Compressed air leaves an oil vessel past this check valve on its way to the tank. When the vessel is vented, it must keep the tank's air from flowing back.

- Yearly need: 800.
- Datum: the seat's face in a cast aluminium head, distances along the opening movement.
- Seat: a 14 mm bore that widens at 45° to 17 mm at the face. The room beyond has a 24 mm bore.
- Seal: O-ring 11 x 2, to close on the cone.
- A spring-loaded brass piston presses on the shutter's back at 4 mm and lifts by 6 mm. The shutter follows it, but must also close alone while the piston is up.
- Guide: an 8 mm bore in that piston. A light 7 mm spring in it starts at 22 mm.
- Load when shut: 11 bar from the tank.
- Warm, moist, oily air.

This valve has to close on its own, so it is guided by a stem in the piston: 7.85 mm thick, 18 mm long. With the piston up and the shutter down, 12 mm of the stem are still held.

The O-ring sits on an 11 mm neck behind a 13.4 mm nose, which keeps the air stream from pulling it off. The nose enters the 14 mm bore with 0.3 mm of play all round.

A 20 mm flange, 4 mm thick, lands on the head's face. It stops the movement, so the cone squeezes the ring by only about 0.3 mm, whatever the pressure. At 11 bar the load is 1.1 · π/4 · 17² = 250 N. On the 69 mm² of metal contact that is 3.6 MPa, little for cast aluminium. Round the flange 2 mm stay free for the air.

I chose 303 stainless steel, as moist air would rust plain steel and make the stem stick. It turns well: first the stem, then the head, held by the stem.

The model, in CadQuery:

```python
"""Shutter. Keeps the receiver's air from flowing back; its O-ring closes on the seat's cone. z from the seat."""

import cadquery as cq

CORD = 2
STEM_D = 8
STEM_PLAY = 0.15
MPV_D = 14
SHUTTER_L = 22
SHUTTER_SEAL = 11

edge = 0.3
lip_r = (MPV_D - 0.6) / 2
seal_r = SHUTTER_SEAL / 2
head_r = 20 / 2
stem_r = (STEM_D - STEM_PLAY) / 2

# A closed profile of (radius, z), its outer edges broken, turned about z.
profile = [
    (0, -3.2),
    (lip_r - edge, -3.2),
    (lip_r, -3.2 + edge),
    (lip_r, -CORD - edge),
    (lip_r - edge, -CORD),
    (seal_r, -CORD),
    (seal_r, 0),
    (head_r - edge, 0),
    (head_r, edge),
    (head_r, 4 - edge),
    (head_r - edge, 4),
    (stem_r, 4),
    (stem_r, SHUTTER_L - edge),
    (stem_r - edge, SHUTTER_L),
    (0, SHUTTER_L),
]

result = cq.Workplane("XZ").polyline(profile).close().revolve(360, (0, 0), (0, 1))
```
